Four of these hold the lower edge of a robot's plastic body to its steel deck, two at the front and two at the rear. One shape should serve all four places. Take the deck's top and the shell's inner seating face as datums.

- Deck: 6 mm steel with two M4 threads, 17 and 30 mm inward from the seating face, in line.
- Shell fixing: 25 mm above the deck.
- Front shell: has its own M4 thread, and its screw comes from inside.
- Rear shell: has a plain hole, and its M4 screw comes from outside, where nobody can hold a nut.
- Load: 65 N inward or outward at each fixing, when someone leans on the body.
- The shells come off for service many times.
- Volume: 1,200 a year.

An angle of 3 mm DC01 sheet, 18 mm wide, laser-cut, bent at a 3 mm inside radius and zinc-plated. The foot is 37 mm long with two 4.5 mm holes; the upright is 33 mm high.

One hole makes it fit both ends of the robot. At 5.4 mm it takes an M4 clinch nut, which gives the rear screws a steel thread that lasts through many services. Left empty at the front, the same hole passes an M4 screw with 0.7 mm of play each way, and the screw's 7.6 mm head still covers it.

Leaning gives 65 N × 25 mm = 1,625 N·mm. The weakest section is the foot at its first hole, 13.5 × 3 mm, which sees 80 MPa. That is well within the yield of this soft steel.

CAD program (CadQuery, mm):

```python
"""Shell bracket."""

import cadquery as cq

THICK_SHEET = 3
CLINCH_M4 = 5.4
BRACKET_RISE, BRACKET_SCREWS = 25, (17, 30)

back = -BRACKET_SCREWS[1] - 7
top = BRACKET_RISE + CLINCH_M4 / 2 + 5.3
bend = 2 * THICK_SHEET  # outer bend radius; the inner one is the sheet thickness

bracket = (
    cq.Workplane("XZ")
    .moveTo(back, 0)
    .lineTo(-bend, 0)
    .tangentArcPoint((0, bend), relative=False)
    .lineTo(0, top)
    .lineTo(-THICK_SHEET, top)
    .lineTo(-THICK_SHEET, bend)
    .tangentArcPoint((-bend, THICK_SHEET), relative=False)
    .lineTo(back, THICK_SHEET)
    .close()
    .extrude(9, both=True)
)

screws = (
    cq.Workplane("XY")
    .pushPoints([(-x, 0) for x in BRACKET_SCREWS])
    .circle(4.5 / 2)
    .extrude(THICK_SHEET)
)
opening = (
    cq.Workplane("YZ")
    .center(0, BRACKET_RISE)
    .circle(CLINCH_M4 / 2)
    .extrude(-THICK_SHEET)
)

result = bracket.cut(screws).cut(opening)
```
